- Stands a small sensor board upright behind the front window of a floor robot.
- Datum: chassis top face, midway between two M3 threads that lie 11 mm either side.
- Board: 58 x 22 x 1.6 mm, upright and facing forward. Its rear face is 22 mm ahead of the datum, its middle 18 mm up. It has 3.2 mm holes 12 mm either side, level with its middle.
- Parts and a plug on the board need free space behind it.
- A soft baffle on the board presses lightly on the window, 27.8 mm ahead.
- Room: 15 mm behind the datum, 40 mm up, 60 mm wide.
- Light load, constant vibration from tile seams.
- 3,000 a year, fitted from above.

The load is a light touch from the baffle, so one bend in 1.5 mm galvanised sheet does the job, with no tool to pay for at 3,000 a year.

The upright's rear face stands 12 mm ahead of the datum. Pressed-in standoffs carry the board's rear face 10 mm further, at the required 22. That leaves 8.5 mm between sheet and board for parts and plug. The standoffs' 4.2 mm holes lie 12 mm either side and 18 up, and the sheet ends at 26 mm, which leaves 8 mm above their centres.

The foot runs 8 mm behind the screws and has two 3.4 mm holes. Their screw heads end about 9 mm short of the upright, clear of the bend, so a key reaches them from above. At 36 mm wide, the bracket holds both pairs of holes and leaves 11 mm of the board free at each end. The standoffs' centres lie 6 mm from the sheet's sides, the least that makers of M3 clinch standoffs ask. A sheet 34 mm wide would leave 1 mm less, and pressing them in could then bulge the edge and weaken their grip.

The part in CadQuery (millimetres):

```python
"""Sensor bracket. X is forward, Z up; the origin is on the chassis top face, at the upright's rear face, 12 mm ahead of the datum."""

import cadquery as cq


def grid(xs, ys):
    return [(x, y) for x in xs for y in ys]


def both(half, middle=0):
    return middle + half, middle - half


CLEAR = {3: 3.4, 4: 4.5, 5: 5.5}  # ISO 273 clearance holes
DECK_Z = 60
DECK_T = 3
DECK_TOP = DECK_Z + DECK_T
STANDOFF_D = {3: 4.2, 4: 7.1}
SHEET_T, SHEET_R = 1.5, 1.5
SENSOR_BOARD = ((58, 22), (0, 81), grid(both(12), (0,)))
BRACKET_X, BRACKET_W, BRACKET_FOOT, BRACKET_H = 202, 36, 20, 26  # the width leaves 6 mm from the standoffs' centres to the sides
BRACKET_SCREWS = grid((BRACKET_X - 12,), both(11))
SENSOR_SCREWS = [(SENSOR_BOARD[1][0] + y, SENSOR_BOARD[1][1] + z) for y, z in SENSOR_BOARD[2]]


bracket = (
    cq.Workplane("XZ")
    .moveTo(-BRACKET_FOOT, 0)
    .lineTo(-SHEET_R, 0)
    .tangentArcPoint((SHEET_T, SHEET_T + SHEET_R), relative=False)
    .lineTo(SHEET_T, BRACKET_H)
    .lineTo(0, BRACKET_H)
    .lineTo(0, SHEET_T + SHEET_R)
    .tangentArcPoint((-SHEET_R, SHEET_T), relative=False)
    .lineTo(-BRACKET_FOOT, SHEET_T)
    .close()
    .extrude(BRACKET_W / 2, both=True)
)
bracket = bracket.cut(
    cq.Workplane("XY")
    .pushPoints([(x - BRACKET_X, y) for x, y in BRACKET_SCREWS])
    .circle(CLEAR[3] / 2)
    .extrude(SHEET_T)
)
bracket = bracket.cut(
    cq.Workplane("YZ")
    .pushPoints([(y, z - DECK_TOP) for y, z in SENSOR_SCREWS])
    .circle(STANDOFF_D[3] / 2)
    .extrude(SHEET_T)
)

result = bracket
```
